A clear sliding door, 5 mm thick, curves back over a machine's loading opening. It has no frame. Along its right edge it needs an upright that ties it to the sliding foot below and takes the operator's hand.

Datum: floor, and the foot's front face.
- Foot: z 870 to 910, two M6 threads at z 881 and 899.
- Pane: its inner face is vertical up to z 1,060, then follows a radius of 860 about an axis at that height, 845 behind the foot's face, up to 26°. Screw holes at 1.5° and 24.8°, 15 mm in from the pane's edge.
- Bow handle: M4 screws at 10.6° and 16.4°, 7 mm further in.

Someone may push inward on the handle with 150 N; the door should give less than 2 mm. It stays in view, so keep it slim. Thirty a year.

Between the foot's face and the pane's inner face lie 860 − 845 = 15 mm, so a 15 mm thick bar fills the space and needs no packing. Its width is 30: enough for the handle's threads, which lie 7 mm off the centre and keep 6 mm of metal outside them.

It is S235, laser-cut as a strip and rolled to the pane's radius above a straight lower part. Holes are drilled and tapped afterwards in a jig, square to the curve. Zinc keeps it bright.

The push acts at about z 1,262. At the upper foot screw the section is 23.4 wide, so 150 × 363 / 877 = 62 MPa, well under the steel's 235. The bar bends by 150 × 352³ / (3 × 210,000 × 8,437) = 1.2 mm.

The M4 threads for pane and handle go right through the 15 mm, and the foot's screws pass in 6.6 mm holes.

CAD program (build123d, mm):

```python
"""Right stile, the upright at the door's right edge. x counts from its middle and z from the floor; y runs to the rear, with the foot's front face at y = -609."""

from math import acos, cos, radians, sin, tan
from build123d import *

HOOD_Y = 236
HOOD_Z = 1060
PANE_T = 5
TABLE = 840
DOOR_X = 180
DOOR_R = 865
DOOR_ANGLE = 26.2
STILE_W, STILE_T = 30, 15
STILE_X = DOOR_X - STILE_W / 2
DOOR_SCREW_ANGLES, DOOR_HANDLE_ANGLES, DOOR_HANDLE_X = (1.5, 24.8), (10.6, 16.4), 158
DOOR_FOOT_SCREWS_Z = (11, 29)
RAIL_H = 30
UP, DOWN, LEFT, RIGHT, FORE, AFT = (0, 0, 1), (0, 0, -1), (-1, 0, 0), (1, 0, 0), (0, -1, 0), (0, 1, 0)
FACING = {UP: (0, 0, 0), DOWN: (180, 0, 0), FORE: (90, 0, 0), AFT: (-90, 0, 0), RIGHT: (0, 90, 0), LEFT: (0, -90, 0)}
METRIC = {3: (0.5, 3.4, 6.5, 5.5), 4: (0.7, 4.5, 8, 7), 5: (0.8, 5.5, 10, 8.5), 6: (1, 6.6, 11, 10), 8: (1.25, 9, 15, 13),
          10: (1.5, 11, 18, 16), 12: (1.75, 13.5, 20, 18), 16: (2, 17.5, 25, 24), 20: (2.5, 22, 33, 30)}


def at(x=0, y=0, z=0, way=UP, turn=0):
    """A place whose own z points the given way, turned about that z."""
    return Location((x, y, z), FACING[way]) * Rot(0, 0, turn)


def polar(r, angle, centre=(0, 0)):
    return centre[0] + r * cos(radians(angle)), centre[1] + r * sin(radians(angle))


def spots(points, level, way=UP):
    """Places on the face at that level which looks the given way; points are the two other coordinates, in order."""
    k = [abs(v) for v in way].index(1)
    return [at(*p[:k], level, *p[k:], way=way) for p in points]


def outline(points):
    """A face from corners (u, v) or (u, v, radius)."""
    edges, n = [], len(points)
    ends = []
    for k, p in enumerate(points):
        here, before, after = (Vector(*q[:2]) for q in (p, points[k - 1], points[(k + 1) % n]))
        if len(p) < 3 or not p[2]:
            ends.append((here, here))
            continue
        a, b = (before - here).normalized(), (after - here).normalized()
        half = acos(a.dot(b)) / 2
        ends.append((here + a * (p[2] / tan(half)), here + b * (p[2] / tan(half))))
        edges.append(Edge.make_three_point_arc(ends[-1][0], here + (a + b).normalized() * (p[2] / sin(half) - p[2]), ends[-1][1]))
    edges += [Edge.make_line(ends[k - 1][1], ends[k][0]) for k in range(n) if (ends[k - 1][1] - ends[k][0]).length > 1e-6]
    face = Face(Wire.combine(edges)[0])
    return face if face.normal_at().Z > 0 else -face


def strip(points, t):
    """The section of a bent sheet: points run along one face, with the radius of that face; the sheet lies to their left."""
    ways = [(Vector(*b[:2]) - Vector(*a[:2])).normalized() for a, b in zip(points, points[1:])]
    other = []
    for p, a, b in zip(points, [ways[0], *ways], [*ways, ways[-1]]):
        q = Vector(*p[:2]) + Vector(-a.Y - b.Y, a.X + b.X) * (t / (1 + a.dot(b)))
        other.append((q.X, q.Y, (p[2] - t if a.cross(b).Z > 0 else p[2] + t) if len(p) > 2 else 0))
    return outline([*points, *other[::-1]])


def pad(sketch, start, end, axis="Z", mode=Mode.ADD):
    """Extrudes a sketch along an axis; the sketch shows (x, y) for Z, (x, z) for Y and (y, z) for X."""
    plane, way = {"Z": (Plane.XY.offset(start), UP), "Y": (Plane.XZ.offset(-start), AFT), "X": (Plane.YZ.offset(start), RIGHT)}[axis]
    extrude([plane * f for f in sketch.faces()], amount=abs(end - start), dir=Vector(way) * (1 if end > start else -1), mode=mode)


def bore(places, *steps, point=False, lead=0):
    """Stepped holes (diameter, depth) into the faces at these places, with a lead-in and the drill's point if asked."""
    profile, top = [(0, 0), (steps[0][0] + 2 * lead, 0)] if lead else [(0, 0)], lead
    for d, depth in steps:
        profile += [(d, -top), (d, -depth)]
        top = depth
    profile.append((0, -top - (steps[-1][0] / 2 / tan(radians(59)) if point else 0)))
    tool = Solid.revolve(Plane.XZ * outline([(d / 2, z) for d, z in profile]), 360, Axis.Z)
    add([p * tool for p in places], mode=Mode.SUBTRACT)


def clearance(places, size, depth, sunk=0):
    """Clearance holes for a screw size, counterbored so deep."""
    bore(places, *([(METRIC[size][2], sunk)] if sunk else []), (METRIC[size][1], depth))


def on_arc(x, r, angle):
    """A place on the door's arc, z outward; angle 0 is in front."""
    return Pos(x, HOOD_Y, HOOD_Z) * Rot(90 - angle, 0, 0) * Pos(0, 0, r)


def arc_sheet(r, t, low, angle):
    """The section (y, z) of a sheet that rises straight from z = low and then follows the door's arc."""
    corner = (HOOD_Y - r, HOOD_Z + r * tan(radians(angle / 2)), r)
    return strip([polar(r, 180 - angle, (HOOD_Y, HOOD_Z)), corner, (HOOD_Y - r, low)], t)


DOOR_FOOT_Z = TABLE + RAIL_H
STILE_R = DOOR_R - PANE_T
STILE_Y = HOOD_Y - STILE_R + STILE_T  # the stile's inner face, which lies on the foot
handle = True

with BuildPart() as bar:
    pad(arc_sheet(STILE_R, STILE_T, DOOR_FOOT_Z, DOOR_ANGLE), -STILE_W / 2, STILE_W / 2, "X")
    bore([on_arc(0, STILE_R + 1, a) for a in DOOR_SCREW_ANGLES], (4, STILE_T + 2))
    clearance(spots([(0, DOOR_FOOT_Z + z) for z in DOOR_FOOT_SCREWS_Z], STILE_Y, AFT), 6, STILE_T)
    if handle:
        bore([on_arc(DOOR_HANDLE_X - STILE_X, STILE_R + 1, a) for a in DOOR_HANDLE_ANGLES], (4, STILE_T + 2))

result = bar.part
```
